- Closes the service opening in the shoulder hub of a robot's link arm. Behind it are the twelve screws that hold the arm to its gear.
- Hub face: flat, machined, 320 mm across, with a 260 mm round opening in the middle.
- Six M6 threads in the face on a 290 mm circle, the first on the x axis, equally spaced.
- It must not reach past the edge of the hub.
- It carries no working load, only knocks from hands and small debris. No oil stands behind it.
- Dusty hall with splashes; painted surroundings.
- A cable conduit, 54.5 mm thick, crosses in front of the hub. Over the first thread it runs about 17 mm from the hub face. A clamp with two screws holds it to the arm, on the x axis 195 mm from the hub's centre.
- Fitters take it off to check the screws. 300 a year.

With no pressure and no working load, a flat disc is enough. I choose 3 mm 5052-H32 sheet: it resists damp, takes paint, and is stiff enough over a 260 mm opening for the odd knock. It is cut by laser with its holes, and the edge is ground off because hands hold it there.

The disc is 314 mm across. It stops 3 mm short of the hub's edge all round, so small casting and drilling errors do not leave it overhanging. It still overlaps the opening by 27 mm.

Six 6.6 mm holes match the M6 threads, with nearly 9 mm of sheet outside each. All six screws go in from the front, but over the first one the conduit leaves only about 14 mm above the sheet, too little for a hex key. Fitters first open the conduit's clamp and hold the conduit aside; then they reach every screw, and the cover lifts off.

CAD program (CadQuery, mm):

```python
"""Shoulder cover."""

import cadquery as cq

CLEARANCE = {3: 3.4, 4: 4.5, 5: 5.5, 6: 6.6, 8: 9, 10: 11, 12: 13.5, 16: 17.5, 20: 22}

HUB_RADIUS = 160  # radius of the hub
HUB_RIM, COVER_T = 30, 3
COVER_DIAMETER = 2 * HUB_RADIUS - 6
BOLT_CIRCLE, BOLT_COUNT, BOLT_SIZE = 2 * HUB_RADIUS - HUB_RIM, 6, 6

result = (
    cq.Workplane("XY")
    .circle(COVER_DIAMETER / 2)
    .polarArray(BOLT_CIRCLE / 2, 0, 360, BOLT_COUNT)
    .circle(CLEARANCE[BOLT_SIZE] / 2)
    .extrude(COVER_T)
)
```
